Behind the front wall of an electric cart, a charging connector must be held firmly while a plug is pushed in and pulled out by hand. The connector's body is 83 long, 70 high and 33 thick, and two M5 screws pass through its thickness at mid-height, 18 and 47 mm behind the wall's inner face. It looks out through a window 40 wide and 80 high in the 10 mm wall, with its mouth 2 mm behind the outer face, and its mounting side lies 3.5 mm inside one of the window's upright edges. Expect 300 N along the plug's axis, dust and some damp. One goes on each cart, 40 a year.

The force runs along the connector, so a flat plate standing square on the wall takes it mostly in its own plane. The connector's axis lies 16.5 + 3 = 19.5 mm from the plate's middle, so 300 N also bends the plate with 5.9 N m. At the wall the window leaves only 10 mm at top and bottom with their full thickness on metal. Over 2 x 10 x 6² / 6 = 120 mm³ that is 49 N/mm², still little for S235. I choose 6 mm S235, laser-cut, with its front edge welded to the wall and painted with it.

The mounting face falls inside the window, so part of the front edge has nothing to weld to. Making the plate 100 high carries it 10 mm past the window at top and bottom, where it lands on solid wall.

It reaches back 90 mm, past the connector's end 75 mm behind the wall. The two rear corners are cut off by 20 mm.

Two M5 threads, 18 and 47 mm from the welded edge, take the screws directly. Nobody then has to hold a nut behind the plate when the connector is changed.

The part in build123d (millimetres):

```python
"""Charge bracket, drawn lying flat: x = 0 is the edge welded to the wall's inner face, -x the rear, y up; the connector seats on the top face."""

from build123d import *

PLATE_T = 10  # the wall
END_X = 2975
INNER_X = END_X - PLATE_T
CHARGE_BRACKET_L, CHARGE_BRACKET_H, BRACKET_T = 90, 100, 6
SNIPE = 20  # off the two rear corners
SOCKET_SCREWS = [(0, -26), (0, -55)]  # behind its mouth


def holes(d, points):
    """Round holes in the current sketch."""
    with Locations(*points):
        Circle(d / 2, mode=Mode.SUBTRACT)


CHARGE_FACE = END_X - 2  # the connector's mouth
CHARGE_HOLES = [(CHARGE_FACE + y - INNER_X, 0) for _, y in SOCKET_SCREWS]

with BuildPart() as bracket:
    with BuildSketch() as outline:
        Rectangle(CHARGE_BRACKET_L, CHARGE_BRACKET_H, align=(Align.MAX, Align.CENTER))
        chamfer(outline.vertices().group_by(Axis.X)[0], SNIPE)
        holes(5, CHARGE_HOLES)
    extrude(amount=BRACKET_T)

result = bracket.part
```
